A battery drawer leaves our vehicle through an opening in its 4 mm side wall. The opening runs from 48 to 318 mm behind the axle and is open at the top. Please design the rail that closes it above and carries the lids and deck along this side.

From the vehicle's middle, the wall's faces are at 221 and 225. The lids lie at height 388, the two middle cross walls end at 382, the two outer ones at 374, and the drawer's front reaches 381. The wall's top edge runs to 399 either side of the axle, with a notch 30.2 long and 6 deep centred 250 ahead.

The deck's M6 screws come down at 210 from the middle, 316 and 370 either side of the axle. The lids' M4 screws are at 203, at 150, 300 and 387. Someone may lean on the deck over the opening with 300 N. 200 a year.

The rail is a lintel and a strip of threads in one, with 6 mm of height to do it in. A flat bar shape, 790 × 30 × 6 mm, laser-cut from S235, fills that height and gives M6 a full diameter of thread.

Along the opening it has a tab 269.8 mm long that reaches 4 mm outward. This fills the gap in the wall and ends flush with its outer face. A second tab, 30 mm long, drops into the notch and sets the rail's place before welding.

Over the opening the section is 34 × 6 mm. Taken as simply supported, 300 N × 270 / 4 = 20 N m over 204 mm³ gives 99 MPa. The M4 hole 150 behind the axle leaves 30 mm of width, and with the load there 300 N × 102 × 168 / 270 = 19 N m over 180 mm³ gives 106 MPa, still under half of the yield stress. The rail runs on past both ends of the opening, which helps further.

The ten holes are drilled and tapped after welding, through a jig with the lids' and deck's hole pattern, so that distortion doesn't shift the threads against the lids. The laser leaves them out, because a tap would only follow a hole that the weld had moved.

The part in FreeCAD (millimetres):

```python
"""Door rail. The drawer's lintel.

The origin is on the underside (height 382), in the middle of the 30 mm width (206 from the vehicle's middle) and level with the axle; +y is to the rear.
"""

import FreeCAD as App
import Part
from FreeCAD import Vector

WIDTH = 450
FRAME_T = 4
RAIL_T = 6
DECK_SCREWS = [(sx * 210, y) for sx in (-1, 1) for y in (-370, -316)]
HATCH_SCREWS = [(sx * 203, y) for sx in (-1, 1) for y in (-387, -300)]  # under the deck
LID_SCREWS = [(sx * 203, -150) for sx in (-1, 1)]
HALF_W = WIDTH / 2
INNER_X = HALF_W - FRAME_T
MID_Y = 44
END_Y = 318
RAIL_L, RAIL_W = 790, 30
TENON, TENON_PLAY = 30, 0.2  # tabs in slots locate the plates for welding, and are ground flush outside
RAIL_TENONS = (-250, 250)
BAY_Y, BAY_W = (MID_Y + FRAME_T + END_Y) / 2, END_Y - MID_Y - FRAME_T


def both_ends(spots):
    return spots + [(-x, -y) for x, y in spots]


def holes(d, spots):
    """Round holes through the rail."""
    return [Part.makeCylinder(d / 2, RAIL_T + 2, Vector(x, y, -1)) for x, y in spots]


def make_rail(*tenons):
    """+x is toward the side; each tenon is its y and its length."""
    middle = INNER_X - RAIL_W / 2
    rail = Part.makeBox(RAIL_W, RAIL_L, RAIL_T, Vector(-RAIL_W / 2, -RAIL_L / 2, 0))
    tabs = [
        Part.makeBox(2 * FRAME_T, length, RAIL_T, Vector(RAIL_W / 2 - FRAME_T, y - length / 2, 0))
        for y, length in tenons
    ]
    rail = rail.fuse(tabs).removeSplitter()
    for d, spots in ((6, DECK_SCREWS), (4, HATCH_SCREWS + LID_SCREWS)):
        rail = rail.cut(holes(d, [(x - middle, y) for x, y in both_ends(spots) if x > 0]))
    return rail


result = make_rail((RAIL_TENONS[0], TENON), (BAY_Y, BAY_W - TENON_PLAY))
Part.show(result)
```
